- The edge on a removable plate holder that a hinged catch hooks over, to draw the holder home and keep it there.
- It lies on the holder's rear bar, which is aluminium, flat and 13 mm deep. Datum: the middle of the bar's front edge, on its top face.
- The catch has two arms, each 6 mm wide, centred 1.5 and 16.5 mm to the right. They come to rest 2 mm above the bar. Their hooks reach down in front of the edge to 0.3 mm above the bar's face.
- M2.5 threads in the bar: 9 mm to either side, 3.5 and 9.5 mm behind the edge.
- Two other screws, 22 mm to either side, have 6 mm counterbores that must stay free.
- Pull: about 5 N, many times over; wiped with ethanol.
- Each instrument has three holders: 120 a year.

Hooks that slide over an aluminium edge day after day would wear it, so the edge is a separate plate of stainless steel that can be replaced. It also stands ethanol.

At 2 mm thick it meets the resting arms, and gives the hooks 2 - 0.3 = 1.7 mm of edge to hold. It covers the full 13 mm depth of the bar, so its front edge is flush with the bar's.

The width is 36 mm. That ends 1 mm short of the neighbouring counterbores on each side. The left hook bears over its whole 6 mm and the right one over 3.5 mm, up to the rounded corner, ample for 5 N.

Four plain 2.9 mm holes take the screws. The plate is symmetrical, so it can't be fitted the wrong way round. It is laser cut flat, with 1 mm corners, and tumbled to take the burr off the edge that the hooks touch.

The model, in FreeCAD:

```python
"""Keeper. The catch hooks over its front edge.

y points back, and z = 0 is the top face of the holder's rear bar. The origin lies 51 mm in front of the middle of the bar's front edge."""

import FreeCAD as App
import Part
from FreeCAD import Vector

METRIC = {2: (0.4, 2.4, 4.5), 2.5: (0.45, 2.9, 5), 3: (0.5, 3.4, 6), 4: (0.7, 4.5, 8), 5: (0.8, 5.5, 10), 6: (1, 6.6, 11)}  # pitch, clearance, counterbore


def grid(xs, ys):
    return [(x, y) for x in xs for y in ys]


FRAME_BACK = 64
FRAME_BAR = 13
KEEPER_HALF, KEEPER_T, KEEPER_SCREWS = 18, 2, grid((-9, 9), (54.5, 60.5))


def block(x0, x1, y0, y1, z0, z1, radius):
    box = Part.makeBox(x1 - x0, y1 - y0, z1 - z0, Vector(x0, y0, z0))
    upright = [e for e in box.Edges if e.BoundBox.ZLength > (z1 - z0) / 2]
    return box.makeFillet(radius, upright)


def holes(d, places, depth=15):
    return [Part.makeCylinder(d / 2, depth, Vector(x, y, 0)) for x, y in places]


keeper = block(-KEEPER_HALF, KEEPER_HALF, FRAME_BACK - FRAME_BAR, FRAME_BACK, 0, KEEPER_T, 1)
result = keeper.cut(holes(METRIC[2.5][1], KEEPER_SCREWS))
Part.show(result)
```
